Design the blade for the two drone rotors that turn anticlockwise seen from above. Each rotor has two, and they fold by hand for transport.

The blade pivots on an upright steel bush, 5.97 mm across, 15.5 mm from the rotor's axis. PTFE washers of 13 mm lie above and below it, with 6.15 mm between them. A 2.5 mm stop pin stands 9.9 mm inboard of the pivot; the blade must swing at least 100 degrees either way before it meets the pin. The motor's top is 7.5 mm below the lower washer's upper face.

A rotor must lift 12 N at 4,900 rpm and 24.5 N at 7,000, where the motor has 0.55 N m at most. Keep the tip within 220 mm of the axis, for the canopy's sake. The two blades of a rotor must match in weight. We'll use 600 a year, outdoors.

Six hundred twisted blades a year, alike in weight, justify a mould. The material is PA6 with 30% glass.

The blade weighs about 16 g with its centre of mass 82 mm out, so at 7,000 rpm it pulls 700 N. The eye is 15 mm across and 6 mm thick with a 6.1 mm hole, which leaves 53 mm² beside the hole and 13 MPa. Its thickness leaves 0.15 mm of play between the washers. The round eye clears the stop pin by about 1.2 mm, and the straight shank meets the pin at about 117 degrees.

The tip runs at 204 mm. The chord is widest, 38 mm, between 63 and 76 mm out and narrows to 18 mm near the end. Pitch falls from about 16 degrees to 7, because the outer sections move faster. Thickness falls from 6 mm at the eye to 1 mm at the tip, and the edges keep a 0.8 mm land so that the melt can fill them.

The part in FreeCAD (millimetres):

```python
"""Blade CCW.

The origin is on the pivot's axis, at the underside of the eye; x runs out along the blade and z upward.
The rotor's axis is at x = -PIVOT_R, and the radii in BLADE_ROWS and BLADE_TIP count from there.
"""

import FreeCAD as App
import Part
from FreeCAD import Vector

PIVOT_R = 15.5
EYE_D = 15
EYE_T = 6
PIVOT_HOLE = 6.1
BLADE_LAND = 0.8  # blunt edges
BLADE_ROWS = [(23.5, EYE_D / 2, EYE_T / 2, -EYE_D / 2, EYE_T / 2, EYE_T), (31, 7.8, 2.9, -13.5, -0.5, 4.4), (40, 8, 3.9, -21, -4, 4.2), (51, 8.5, 4.4, -26, -5.5, 4),
              (63, 8.5, 4.7, -28.5, -5.7, 3.8), (76, 8.5, 4.9, -28.5, -5, 3.5), (92, 8.5, 5, -25.5, -3.3, 3.2), (110, 8.5, 5, -21, -1.1, 2.9),
              (129, 8.5, 5, -16, 0.8, 2.5), (148, 8.5, 5, -12.5, 2.1, 2.1), (167, 8.5, 5, -10.5, 2.7, 1.8), (186, 8, 4.8, -9.5, 2.7, 1.5)]
BLADE_TIP = (204, -9, -0.1, -12, -0.5, 1)


def spline(points):
    curve = Part.BSplineCurve()
    curve.interpolate(points)
    return curve.toShape()


def blade_section(radius, lead_y, lead_z, trail_y, trail_z, thickness):
    """A cambered section with a narrow land at each edge; at the root it is the eye's rectangle."""
    land = EYE_T if radius == BLADE_ROWS[0][0] else BLADE_LAND
    swell = thickness - land

    def point(share, rise):
        return Vector(radius - PIVOT_R, lead_y + (trail_y - lead_y) * share, lead_z + (trail_z - lead_z) * share + rise)

    shape = [(0, 0), (0.1, 0.62), (0.33, 1), (0.66, 0.72), (1, 0)]
    back = [point(share, land / 2 + 0.95 * swell * fullness) for share, fullness in shape]
    face = [point(share, -land / 2 - 0.05 * swell * fullness) for share, fullness in shape]
    return Part.Wire([
        spline(back),
        Part.makeLine(back[-1], face[-1]),
        spline(face[::-1]),
        Part.makeLine(face[0], back[0]),
    ])


def make_blade_ccw():
    sections = [blade_section(*row) for row in BLADE_ROWS]
    r = EYE_D / 2
    root = BLADE_ROWS[0][0] - PIVOT_R
    outline = Part.Wire([
        Part.Arc(Vector(0, r, 0), Vector(-r, 0, 0), Vector(0, -r, 0)).toShape(),
        Part.makeLine(Vector(0, -r, 0), Vector(root, -r, 0)),
        Part.makeLine(Vector(root, -r, 0), Vector(root, r, 0)),
        Part.makeLine(Vector(root, r, 0), Vector(0, r, 0)),
    ])
    eye = Part.Face(outline).extrude(Vector(0, 0, EYE_T))
    eye = eye.cut(Part.makeCylinder(PIVOT_HOLE / 2, EYE_T))
    blade = Part.makeLoft(sections, True, False, False, 8)
    tip = Part.makeLoft([sections[-1], blade_section(*BLADE_TIP)], True, True)
    return eye.fuse(blade).fuse(tip)


result = make_blade_ccw()
Part.show(result)
```
